The walking beam of a model oil pump, with the curved horsehead that people know. It rocks between two posts and works a small water pump. Sizes in mm from its pivot, x toward the head.

- Pivot: a fixed 2 mm rod, on which it turns freely.
- Tail: a 2 mm rod at x -63.5, pushed in by hand, driven from both sides.
- Pump: a nylon tie, 2.5 x 1, passes through at x 29.
- Swing: the head moves between 3.6 and 27.9 degrees above level.
- Below: the pump's top disc, 11 across, centred 30 ahead of the pivot, rises to pivot level at the top of the swing. A shelf 32 below the pivot ends 55 ahead.
- The nose stays within 93, so that a hand can't tip the model.
- A hand may press 20 N down on the nose.
- 20,000 a year.

The hand sets the strength, since the pump needs only a few newtons. With the nose at 86.5 mm, 20 N gives 1,730 N·mm at the pivot. The beam is 18 mm deep there, and 2.5 mm plywood on edge sees 13 MPa. It is a flat profile, so I laser-cut it.

The depth grows from 13 mm at the tail to 23 mm at the neck. The underside can't go much lower, because the pump's disc passes within 1.8 mm of it at the top of the swing.

The horsehead is a 62 mm high arc with six 4 mm holes along it, all for looks. Its lower tip hangs well ahead of the shelf.

The three working holes differ. The pivot's is 2.3 mm, to run freely; the tail rod's is 2.1 mm, for a push by hand; and the tie's is 3 mm, just over its 2.7 mm diagonal.

The model, in CadQuery:

```python
"""Beam."""

import cadquery as cq

PLY = 2.5  # as gauged: each batch, 2.3 to 2.7 thick, is cut to its own figure, and a kit comes from one batch
CUT_PLAY = 0.3  # of a cut hole round what only passes through it
TAIL_ARM, TIE_ARM = 63.5, 29
ROD_D = 2
RUN_HOLE = ROD_D + CUT_PLAY
ROD_HOLE = 2.1  # a rod is pushed through it, and its collars keep it there
BEAM_TAIL, BEAM_TAIL_HALF, BEAM_TAIL_CORNER = -68, 6.5, 3
NECK_TOP, NECK_BOTTOM = (65, 12), (67.5, -11)
HEAD_BACK, HEAD_TOP, HEAD_NOSE, HEAD_TIP, HEAD_TIP_CORNER = (66.5, 26), (74.5, 23.5), (86.5, -5), (70.5, -37.5), 1.5
HEAD_HOLES, HEAD_HOLE_D = 6, 4
HEAD_HOLE_CENTRE, HEAD_HOLE_R, HEAD_HOLE_FIRST, HEAD_HOLE_STEP = (37, -7), 41.5, -22.5, 11.8
TIE_HOLE_D = 3

beam = (
    cq.Workplane("XY")
    .moveTo(*HEAD_TOP)
    .lineTo(*HEAD_BACK)
    .lineTo(*NECK_TOP)
    .lineTo(BEAM_TAIL, BEAM_TAIL_HALF)
    .lineTo(BEAM_TAIL, -BEAM_TAIL_HALF)
    .lineTo(*NECK_BOTTOM)
    .lineTo(*HEAD_TIP)
    .threePointArc(HEAD_NOSE, HEAD_TOP)
    .close()
    .extrude(PLY)
)
beam = beam.edges("|Z").edges("<X").fillet(BEAM_TAIL_CORNER)
beam = beam.edges("|Z").edges("<Y or >Y").fillet(HEAD_TIP_CORNER)

beam = (
    beam.faces(">Z")
    .workplane(origin=(0, 0, PLY))
    .pushPoints([(0, 0)])
    .hole(RUN_HOLE)
    .pushPoints([(-TAIL_ARM, 0)])
    .hole(ROD_HOLE)
    .pushPoints([(TIE_ARM, 0)])
    .hole(TIE_HOLE_D)
    .center(*HEAD_HOLE_CENTRE)
    .polarArray(HEAD_HOLE_R, HEAD_HOLE_FIRST, HEAD_HOLE_STEP, HEAD_HOLES, fill=False)
    .hole(HEAD_HOLE_D)
)

result = beam
```
